Two small air cylinders in an assembly jig are each held only by the threaded nose. One lies on a plate, the other stands against a column, and both use this mount.
- Nose: M8 x 1, 8 long, with a nut 4 thick and 13 across flats. The cylinder's shoulder is the datum.
- Cylinder axis: 10 from the mounting face.
- Mounting face: two M4 threads, 25 apart, centred on the axis. They are 6 behind the shoulder for the lying cylinder, and 8 in front of it, on the nose's side, for the standing one. The face is at least 34 wide.
- The lying cylinder is 12 square, so 4 mm is free between it and the mounting face.
- Force: 31 N along the axis in normal running, 55 N at full line pressure, both ways.
- We need 20 a year, for dry indoor use.

An angle of 2 mm S235 does this with one bend. The lying cylinder sits over its flange with 2 mm to spare; for the standing one the angle is turned round. Sheet and nut use 6 of the nose's 8 mm.

At 55 N the bending moment at the mounting face is 55 x 10 = 550 Nmm. The flange is weakest across its two 4.5 holes, where 25 x 2 mm remains: 550 / 16.7 = 33 MPa, far below yield.

The blank is laser-cut and bent to a 1.6 inside radius. The 8.2 bore and the screw holes end only about 2 mm from the bend, where bending would pull them out of shape. They also set the cylinder's axis. So they are drilled afterwards in a jig. The upright tapers above the flange to a crown with 3 mm corners. Nickel plating protects it.

CAD program (build123d, mm):

```python
"""Cylinder foot. Holds a cylinder by its M8x1 nose; the lying and the standing cylinder share its shape.

z = 0 is the mounting face, y = 0 the upright's outer face, and the flange runs toward +y.
The lying cylinder's shoulder bears on the upright at y = 2, the standing one's at y = 0.
"""

from build123d import *

UP = (0, 0, 1)
REAR = (0, 1, 0)
SIDES = (-1, 1)
CUT = Mode.SUBTRACT
CLEARANCE = {2: 2.4, 2.5: 2.9, 3: 3.4, 4: 4.5, 5: 5.5, 6: 6.6}
CYL_FOOT_T, CYL_FOOT_R, CYL_FOOT_W, CYL_FOOT_L = 2, 1.6, 34, 12.5
CYL_FOOT_AXIS, CYL_FOOT_CROWN, CYL_FOOT_SHOULDER, CYL_FOOT_BORE = 10, 8, 4.5, 8.2
CYL_FOOT_REACH, CYL_FOOT_SPAN, CYL_FOOT_CORNER = 8, 25, 3


def facing(way, *points):
    """Work planes at these points that look the given way."""
    return Locations(*[Plane(point, z_dir=way) for point in points])


def rod(d, length, start=(0, 0, 0), way=UP, mode=Mode.ADD):
    with facing(way, start):
        Cylinder(d / 2, length, align=(Align.CENTER, Align.CENTER, Align.MIN), mode=mode)


def shape(corners, plane=Plane.XY):
    """A sketch through corners (u, v), or (u, v, radius) where one is rounded."""
    with BuildSketch() as flat:
        Polygon(*[c[:2] for c in corners], align=None)
        for u, v, radius in (c for c in corners if len(c) == 3):
            fillet(flat.vertices().sort_by_distance((u, v, 0))[0], radius)
    return plane * flat.sketch


def slab(corners, plane, thickness, mode=Mode.ADD):
    extrude(shape(corners, plane), thickness, dir=plane.z_dir, mode=mode)


def folded(line, t, r):
    """The section of sheet that is bent at right angles along this middle line."""
    ways = [(Vector(b) - Vector(a)).normalized() for a, b in zip(line, line[1:])]
    sides = []
    for side in SIDES:
        corners = []
        for point, before, after in zip(line, [None] + ways, ways + [None]):
            out = sum((Vector(-w.Y, w.X) for w in (before, after) if w), Vector()) * (side * t / 2)
            radius = [r if before.cross(after).Z * side > 0 else r + t] if before and after else []
            corners.append((point[0] + out.X, point[1] + out.Y, *radius))
        sides.append(corners)
    return sides[0] + sides[1][::-1]


def facing_front(y):
    """The x-z plane at y; it extrudes toward the front."""
    return Plane.XZ.offset(-y)


CYL_FOOT_LINE = [(CYL_FOOT_L, CYL_FOOT_T / 2), (CYL_FOOT_T / 2, CYL_FOOT_T / 2), (CYL_FOOT_T / 2, CYL_FOOT_AXIS + CYL_FOOT_CROWN)]
CYL_FOOT_CHEEK = [(CYL_FOOT_W / 2, CYL_FOOT_SHOULDER), (CYL_FOOT_CROWN, CYL_FOOT_AXIS + CYL_FOOT_CROWN, CYL_FOOT_CORNER)]

with BuildPart() as foot:
    slab(folded(CYL_FOOT_LINE, CYL_FOOT_T, CYL_FOOT_R), Plane.YZ.offset(-CYL_FOOT_W / 2), CYL_FOOT_W)
    fillet(foot.edges().filter_by(Axis.Z).group_by(Axis.Y)[-1], CYL_FOOT_CORNER)
    front_view = [(CYL_FOOT_W / 2, 0), *CYL_FOOT_CHEEK]
    slab(front_view + [(-x, *rest) for x, *rest in front_view[::-1]], facing_front(CYL_FOOT_L), CYL_FOOT_L, Mode.INTERSECT)
    rod(CYL_FOOT_BORE, CYL_FOOT_T, (0, 0, CYL_FOOT_AXIS), REAR, CUT)
    for s in SIDES:
        rod(CLEARANCE[4], CYL_FOOT_T, (s * CYL_FOOT_SPAN / 2, CYL_FOOT_REACH, 0), UP, CUT)

result = foot.part
```
